Foot of a drop-out fuse holder, 27 kV, 100 A, outdoors; 20,000 a year. Coordinates (x outward, z up) are from the pivot axis, holder closed.

- Hinge: open-topped 12.6 mm pockets, cheeks 58 mm apart inside, 74 outside. Lips at radius 21.5, x = -22 to -14.5, must hold the part down until about 55° of swing and free it by 65°; the slots above the pockets lead the pivots 5 mm back as they rise. Anvils stop the fall at 185°, on a line through the pivot at -110°; estimated 105 N m, untested.
- Contact leaves, y = 18 to 28.5 each side, press at (-15.9, -2.7) with 50 N, sloping 38°.
- Holder: clevis gap 14.6 mm, 6 mm pin at (7, 37). It rests against x = 10 and, when the link melts, folds 90°; its side then lies 13 mm above the pin.
- Ejector: 18 mm wide, on a 6 mm pin along the pivot axis; its heel stops 8.5 mm above the axis. Its spring, a coil 14.4 mm across round the pin, rests a leg against the part at x = -7.2, up to z = 17.
- Link tail: M8 stud from (-39, 3), pointing down and 25° back.
- Hook-stick prong: 25 mm clear.

Pivots, cams, toggle lug, lifting eye and stud boss all sit at fixed places round one axis, so they are cast as one piece. Aluminium bronze takes the stop's blow and resists salt air; silver on it keeps the contact faces good.

The 12 mm pivots drop into the open pockets. Beside them, cams of 21 mm radius run 0.5 mm under the lips and hold the part down; each covers only a sector, so it turns out from under its lip and the holder can be lifted away. The sector's flat end meets the anvil. Its other end is a lobe of 10 mm radius, on which the contact leaf presses.

The lug is 14 mm thick for the 14.6 mm clevis. A face at x = 10 stops the closed holder, and a flat on the eye at z = 50 takes the folded one. The eye's bore is 26 mm, for the prong.

A slot 19 mm wide houses the ejector; its roof, 8.5 mm up, ends the flip. Only pin holes and the M8 thread are cut.

The model, in build123d:

```python
"""Trunnion."""

from math import cos, radians, sin
from build123d import *

TUBE_X = 182
PIVOT_X = 146
PIVOT_Z = -223
PIVOT_D = 12
HINGE_W = 74
CHEEK_T = 8
HUB_R, CAM_R, CAM_FROM, CAM_TO, CAM_CHAMFER, LOBE_R = 8, 21, 75, 152, 2, 10  # each cam is a sector that ends in a round contact lobe
CAM_FACE = HINGE_W / 2 - CHEEK_T - 0.5
TOGGLE = (7, 37)
LUG_R = 8
LUG_W = 14
WEB_W = 10
BODY_W = 26
TOGGLE_HOLE = 6.1
EYE, EYE_D, EYE_BORE = (-19, 30), 38, 26
STOP_X = 10
STOP_TOP = 27
FORK_W, FORK_ROOF, FORK_TOP = 19, 8.5, 20
STUD_SEAT = (-39, 0, 3)
STUD_ANGLE = 205
STUD_TAP = 12
STUD_DRILL = 15
PIN_D = 6
FLIP_WIRE = 1.6
FLIP_COIL_R = 6.4
FERRULE_D = 32
LOWER_Z = -209
FINGER_TOP = LOWER_Z - PIVOT_Z
FERRULE_TOGGLE = (PIVOT_X + TOGGLE[0] - TUBE_X, TOGGLE[1] - FINGER_TOP)
FOLD_PAD = TOGGLE[1] - FERRULE_TOGGLE[0] - FERRULE_D / 2  # the folded ferrule lies on this flat of the lifting eye
UNDER = (Align.CENTER, Align.CENTER, Align.MAX)
SIDE = Rot(90, 0, 0)  # turns a piece's z toward the viewer


def turned(x, y, angle):
    a = radians(angle)
    return x * cos(a) - y * sin(a), x * sin(a) + y * cos(a)


LOBE = turned(CAM_R - LOBE_R, 0, CAM_TO)
STUD = Pos(STUD_SEAT) * Rot(0, STUD_ANGLE, 0)


def outline(corners):
    """A polygon with rounded corners."""
    face = Face(Wire.make_polygon([corner[:2] for corner in corners]))
    for x, y, radius in (corner for corner in corners if len(corner) == 3):
        face = face.fillet_2d(radius, [face.vertices().sort_by_distance((x, y, 0))[0]])
    return face


SPRING_WALL = -FLIP_COIL_R - FLIP_WIRE / 2  # the ejector spring's leg bears on it
FORK = [(-CAM_R, -40), (18, -40), (18, FORK_TOP), (SPRING_WALL, FORK_TOP), (SPRING_WALL, FORK_ROOF), (-CAM_R, FORK_ROOF)]


def trunnion_casting():
    with BuildPart() as cams:
        with BuildSketch(Plane.XZ):
            with BuildLine():
                rim = CenterArc((0, 0), CAM_R, CAM_FROM, CAM_TO - CAM_FROM)
                lobe = CenterArc(LOBE, LOBE_R, CAM_TO, 130)
                Polyline(lobe @ 1, turned(-3, 0, CAM_FROM), rim @ 0)
            make_face()
        extrude(amount=CAM_FACE, both=True)
        chamfer(cams.faces().filter_by(Axis.Y).edges(), CAM_CHAMFER)
    with BuildPart() as trunnion:
        with BuildSketch(Plane.XZ):  # web with lifting eye and fold stop
            add(outline([(-30, 3), (-23, FORK_ROOF), (0, FORK_ROOF), (TOGGLE[0], STOP_TOP), (TOGGLE[0], 44), (-2, 44), (-6, FOLD_PAD, 2), (-21, FOLD_PAD, 12), (-29, 45), (-33, 18)]))
            with Locations(EYE):
                Circle(EYE_D / 2)
        extrude(amount=WEB_W / 2, both=True)
        with Locations(SIDE * Pos(*TOGGLE)):
            Cylinder(LUG_R, LUG_W)
        with BuildSketch(Plane.XZ):
            add(outline([(-16, 4.5), (HUB_R - 1, 0), (STOP_X, 16), (STOP_X, STOP_TOP, 1), (-8, STOP_TOP), (-16, 20)]))
            Circle(HUB_R)
        extrude(amount=BODY_W / 2, both=True)
        with Locations(STUD):
            Cone(7, 10, 20, align=UNDER)
        with Locations(SIDE * Pos(*EYE)):
            Hole(EYE_BORE / 2)
        add(cams.part)
        Cylinder(PIVOT_D / 2, HINGE_W, rotation=(90, 0, 0))
        with BuildSketch(Plane.XZ):
            add(outline(FORK))
        extrude(amount=FORK_W / 2, both=True, mode=Mode.SUBTRACT)
        fillet(trunnion.edges().filter_by(GeomType.CIRCLE).filter_by(lambda edge: abs(edge.radius - PIVOT_D / 2) < 0.01), 0.5)
    return trunnion.part


with BuildPart() as trunnion:
    add(trunnion_casting())
    for centre, d in ((TOGGLE, TOGGLE_HOLE), ((0, 0), PIN_D)):
        with Locations(SIDE * Pos(*centre)):
            Hole(d / 2)
    with Locations(STUD):
        CounterBoreHole(3.4, 4, STUD_TAP, STUD_DRILL)  # M8

result = trunnion.part
```
